A watertight cable socket swings up and down at a crawler's tail. It hangs between two prongs on a pair of short pivots, and wires pass through one of them into the hull.

Along the pivot axis, from the middle outward:

- Swivel block: bore 16 mm, out to 14.7 mm. A 14.5 mm wire hole crosses its middle and must stay open.
- Prong: bore 16 mm, from 15 to 22 mm. Outside it lies a port of 18.5 mm, through which the pivot is fitted and which a plug closes later.
- Wires: two cores in a bush of 8 mm outside.
- The swivel turns by 90° by hand; the pivot stays still in the prong.
- Water at 10 m depth must not enter between swivel and pivot, nor between pivot and prong: the port is open to the hull.
- The cable's pull is taken elsewhere.
- 400 a year.

A single pin right through would block the wire hole, so each pivot stops short of it. The tip ends at 7.6 mm, just outside the hole's edge at 7.25 mm. The pivot is hollow, with an 8 mm bore for the bush and wires.

It is turned from 316, since water stands in the joint. The inner length is 15.94 mm across and lets the swivel turn. The outer length is 16.03 mm and presses into the prong. A dry press fit may let water creep along it into the port, so this length goes in with retaining compound all round, which is kept off the O-ring and the inner length. An 18 mm head, 1.2 mm thick, fits the port and sets the depth.

One groove takes a 12.8 x 2 mm O-ring, squeezed by about a fifth. It lies between 10.1 and 12.7 mm, so the ring goes in from outside without crossing the wire hole's edge. Under the groove 2.4 mm of wall remain.

CAD program (build123d, mm):

```python
"""Tail shaft."""

from functools import cache
from build123d import *

GROOVE = {1.5: (2, 1.15), 2: (2.6, 1.55)}  # O-ring cord: groove width, depth
PRESS = 0.03
TAIL_GAP = 15
TAIL_SHAFT = 16
TAIL_HOLE, TAIL_TIP, TAIL_RING, TAIL_PORT, TAIL_HEAD = 8, 7.6, 11.4, 22, 1.2  # the two hollow pivots, from the crawler's middle


def half_section(points):
    """The half section (r, z) of a round piece; a third number chamfers that corner."""
    corners = []
    for before, here, after in zip([points[-1], *points], points, [*points[1:], points[0]]):
        spot = Vector(here[:2])
        corners += [spot + (Vector(to[:2]) - spot).normalized() * here[2] for to in (before, after)] if len(here) > 2 else [spot]
    with BuildSketch(Plane.XZ) as section:
        Polygon(*corners, align=None)
    return section.sketch


def turn(*points, mode=Mode.ADD):
    """Revolves a half section about z."""
    return revolve(half_section(points), Axis.Z, mode=mode)


@cache
def make_tail_shaft():
    """One goes in from either side, as far as its head; its O-ring crosses no hole on the way."""
    fixed, running, head, (width, depth) = (TAIL_SHAFT + PRESS) / 2, (TAIL_SHAFT - 0.06) / 2, TAIL_PORT + TAIL_HEAD, GROOVE[2]
    with BuildPart() as shaft:
        turn((TAIL_HOLE / 2, TAIL_TIP), (running, TAIL_TIP, 1), (running, TAIL_RING - width / 2), (running - depth, TAIL_RING - width / 2), (running - depth, TAIL_RING + width / 2), (running, TAIL_RING + width / 2),
             (running, TAIL_GAP), (fixed, TAIL_GAP + 0.5), (fixed, TAIL_PORT), (9, TAIL_PORT), (9, head), (TAIL_HOLE / 2, head))
    return shaft.part


result = make_tail_shaft()
```
